This lever carries the fulcrum of a switch mechanism and drops it when a trip bar lets go.

Datum is its pivot, a fixed 2.8 mm pin; y runs towards the latch, z up. It works between frame plates 10.4 mm apart. A 2.0 mm fulcrum pin at (9.0, 1.2) turns in it and loads it with 23 N, mostly towards the pivot but partly down. Between its two sides it must leave 8.2 mm free for the part on that pin.

Two plastic teeth on the trip bar hold it up, one at each side, x 2.2 to 5.05 from the middle. Their tops are at z 1.8 and their near edges at y 11.65; we want 0.6 mm of overlap. The total load there is about 5 N. Released, it drops 33.5 degrees. To reset, it rises until it meets a 2.8 mm stop pin at (2.2, 6.6), and by then must clear the teeth by nearly 1 mm. 500,000 a year.

Two latch points with a free space between them suggest a U: two cheeks joined by a web. I stamp and bend it from 0.8 mm DC01. It is 10.1 mm across, which leaves 0.15 mm to each frame plate and 8.5 mm inside.

Each cheek has a 2.9 mm hole for the pivot, a 2.1 mm hole for the fulcrum pin and a nose whose flat underside is at z 1.8. The nose ends at y 12.25, which gives the 0.6 mm of overlap.

The web lies over the pivot, from y -2 to 3 with its top at z 5.0. It keeps both noses level and also meets the stop pin: the 0.2 mm gap there closes after 4.6 degrees, when the noses are about 1 mm up.

The edge of each nose decides the trip force over years of use, so the lever is case hardened, then zinc plated.

The model, in build123d:

```python
"""Latch lever, drawn where it sits in the switch: its pivot, the brief's datum, is at y -18, z 48.8. Axes point as in the brief."""

from math import cos, radians, sin
from build123d import *

sides = (-1, 1)
latch_z = 50.6
latch_back = -6.35
latch_hold = 0.6
cradle_at = (-18, 48.8)
fulcrum_at = (-9, 50)
pin_d = 2.8
dowel_d = 2
cradle_x, cradle_t, cradle_top, cradle_web = 5.05, 0.8, 53.8, (-20, -15)
ADD = Mode.ADD
CUT = Mode.SUBTRACT
TOP, SIDE, FRONT = Plane.XY, Plane.YZ, Plane.XZ
HERE = ((0, 0),)


def polar(centre, r, angle):
    return centre[0] + r * cos(radians(angle)), centre[1] + r * sin(radians(angle))


def span(size, middle=0):
    return middle - size / 2, middle + size / 2


def side(s, sizes):
    return s * sizes[0], s * sizes[1]


def mirrored(half):
    return half + [(-u, v) for u, v in reversed(half) if u]


def rise(sketch, w, mode=ADD, taper=0, on=TOP):
    """Extrudes a sketch from w[0] to w[1] along the plane's normal; it narrows by taper on the way."""
    solid = extrude(sketch, abs(w[1] - w[0]), dir=(0, 0, 1), taper=taper, mode=Mode.PRIVATE)
    add(on.offset(w[0]) * (solid if w[1] > w[0] else solid.mirror(TOP)), mode=mode)


def post(d, w, mode=ADD, taper=0, on=TOP, at=HERE):
    with BuildSketch() as sketch:
        with Locations(*at):
            Circle(d / 2)
    rise(sketch.sketch, w, mode, taper, on)


def prism(points, w, mode=ADD, on=TOP, at=HERE, r=0, taper=0):
    with BuildSketch() as sketch:
        with Locations(*at):
            Polygon(*points, align=None)
        if r:
            fillet(sketch.vertices(), r)
    rise(sketch.sketch, w, mode, taper, on)


def bent(path, t, w, on):
    """Strip of thickness t along the middle line path, with an inner bend radius of t."""
    with BuildSketch() as sketch:
        with BuildLine():
            FilletPolyline(*path, radius=1.5 * t)
        trace(line_width=t)
    rise(sketch.sketch, w, ADD, 0, on)


cradle_bend = cradle_top - 2 * cradle_t
cradle_cheek = [(cradle_web[1], cradle_bend - 0.6), (-13.5, cradle_bend - 0.6), (latch_back - 0.4, latch_z + 1.8), (latch_back + latch_hold - 0.15, latch_z + 0.6), (latch_back + latch_hold, latch_z),
                (latch_back - 0.5, latch_z), (latch_back - 0.5, 48.9), (-8.2, 47.7), *(polar(cradle_at, 2.8, angle) for angle in (-70, -110, -150, -190)), (cradle_web[0], cradle_bend - 0.6)]

x = cradle_x - cradle_t / 2
with BuildPart() as cradle:
    bent(mirrored([(-x, cradle_bend - 1), (-x, cradle_top - cradle_t / 2)]), cradle_t, side(-1, cradle_web), FRONT)
    for s in sides:
        prism(cradle_cheek, span(cradle_t, s * x), on=SIDE)
    post(pin_d + 0.1, span(12), CUT, on=SIDE, at=[cradle_at])
    post(dowel_d + 0.1, span(12), CUT, on=SIDE, at=[fulcrum_at])

result = cradle.part
```
